- One of two props that hold a 3 m mast upright on a rolling base.
- Datum: where the prop's centre line meets the deck, 229 mm behind the mast's back face. From there it leans 6 degrees toward the mast.
- Foot: stands flat on the deck. A steel bracket holds it on one side, 35 mm along the line.
- Head: a steel bracket on the mast holds one side at 1,810 and 1,915 mm.
- Brackets are 3 mm thick with 6.6 mm holes.
- The mast must be plumbed at assembly, so both joints need some adjustment along the prop.
- About 100 N push or pull, reversing at each step of the machine.
- Removed for every van trip; longest piece allowed is 2.2 m.
- 400 pieces a year.

Adjustment settles the section more than strength does. A 40 x 40 mm aluminium extrusion with 8 mm slots takes M6 slot nuts anywhere along its length, so the mast is plumbed first and the screws tightened after. No holes have to be drilled.

As a strut it has ample reserve: with a second moment of 9 x 10⁴ mm⁴, it buckles at π² x 70,000 x 90,000/1,958² = 16 kN, against 100 N.

It is sawn 1,958 mm long on its centre line, 43 mm past the upper screw and well inside the 2.2 m limit. The foot is sawn at 6 degrees, so it stands on the deck with its whole end and not on an edge. The top is square. Gloss black lacquer finishes it.

CAD program (CadQuery, mm):

```python
"""Brace. The origin is where its centre line meets the deck; z runs up that line, not plumb, and the mast lies toward -y."""

import cadquery as cq

PROFILE = 40
SLOT_W, SLOT_LIP, SLOT_DEEP, SKIN, PORT_D, PROFILE_R = 8, 4.5, 12.2, 1.8, 6.8, 2  # slot 8, for M6 slot nuts
BRACE_LEAN = 6
BRACE_L = 1958


def profile(start, length):
    """40 x 40 with 8 mm slots in all four faces."""
    h, n, floor = PROFILE / 2, SLOT_W / 2, PROFILE / 2 - SLOT_DEEP
    room = [(h - SKIN, 10), (11.4, 10), (floor, floor - 1.4)]
    mouth = [(h + 1, n), (h - SLOT_LIP, n), (h - SLOT_LIP, n + 3), (h - SKIN, n + 3)]
    half = mouth + room
    outline = half + [(a, -b) for a, b in half[::-1]]

    plane = cq.Workplane("XY", origin=(0, 0, start))
    body = plane.rect(PROFILE, PROFILE).extrude(length).edges("|Z").fillet(PROFILE_R)
    slot = plane.polyline(outline).close().extrude(length)
    for turn in range(0, 360, 90):
        body = body.cut(slot.rotate((0, 0, 0), (0, 0, 1), turn))
    corners = plane.rarray(30, 30, 2, 2).rect(6.4, 6.4).extrude(length).edges("|Z").fillet(1)
    port = plane.circle(PORT_D / 2).extrude(length)
    return body.cut(corners).cut(port)


# the foot stands flat on the deck
deck = (
    cq.Workplane("XY")
    .box(2 * PROFILE, 2 * PROFILE, PROFILE)
    .translate((0, 0, -PROFILE / 2))
    .rotate((0, 0, 0), (1, 0, 0), -BRACE_LEAN)
)
brace = profile(-5, BRACE_L + 5).cut(deck)

result = brace
```
